At the end of a robot's swinging track arm a small wheel turns the track round. The wheel is two separate discs, one each side of the arm, and they must turn together on this axle.
- In the arm: two 6204 ball bearings side by side, 20 bore, 28 wide in all.
- Against each side of the bearings: a disc 25 thick with a 20.1 bore.
- On each outer face: a 12 mm thick cap that must pull the whole stack tight.
- Load: 1.5 kN across the axle, half the robot on one tip, and 1 kN sideways at the tread, 95 from the axis.
- Wet, gritty, sometimes salty.
- 160 a year.

The stack of discs and bearings is 78 long. I make the axle 77, so it ends half a millimetre inside each face and the caps clamp the discs against the inner rings, never against the axle.

It is one plain diameter, 20.01: a light press in the bearings, and free in the discs' 20.1 bores. With no shoulder it goes in from either side. Each end has an M8 thread 16 deep for a cap's screw.

The worst bending is at the edge of the bearings. If one disc took everything, that would be 1 kN × 95 mm plus 1.5 kN × 12.5 mm, or 114 N m, which makes 145 MPa in a solid 20 mm bar. Stainless 304 yields at about 205 and needs no coating that a bearing would scrape off. The threads' drill points stop 21 from the ends, and the bearings start at 24.5, so that section is solid. It is turned from bar.

CAD program (FreeCAD, mm):

```python
"""Tip axle."""

import FreeCAD as App
import Part
from FreeCAD import Vector

PITCHES = {3: 0.5, 4: 0.7, 5: 0.8, 6: 1, 8: 1.25, 10: 1.5, 12: 1.75, 14: 1.5, 16: 1.5}
SHAFT_GRIP = 0.01
FLIPPER_W = 80
TIP_BEARING = (20, 47, 14)


def tap_room(m, depth, spot, way):
    pilot, tip = m - PITCHES[m], depth + 2.5 * PITCHES[m]
    thread = Part.makeCylinder(m / 2, depth, spot, way)
    drilled = Part.makeCylinder(pilot / 2, tip - depth, spot + way * depth, way)
    point = Part.makeCone(pilot / 2, 0, 0.3 * pilot, spot + way * tip, way)
    return thread.multiFuse([drilled, point])


def tap(shape, m, depth, spot, way):
    """A tapped hole from spot along way; it is drilled on past its thread."""
    return shape.cut(tap_room(m, depth, spot, way))


length = FLIPPER_W - 3
part = Part.makeCylinder((TIP_BEARING[0] + SHAFT_GRIP) / 2, length)
part = part.makeChamfer(0.8, [e for e in part.Edges if isinstance(e.Curve, Part.Circle)])
part = tap(part, 8, 16, Vector(0, 0, length), Vector(0, 0, -1))
part = tap(part, 8, 16, Vector(0, 0, 0), Vector(0, 0, 1))

result = part.removeSplitter()
Part.show(result)
```
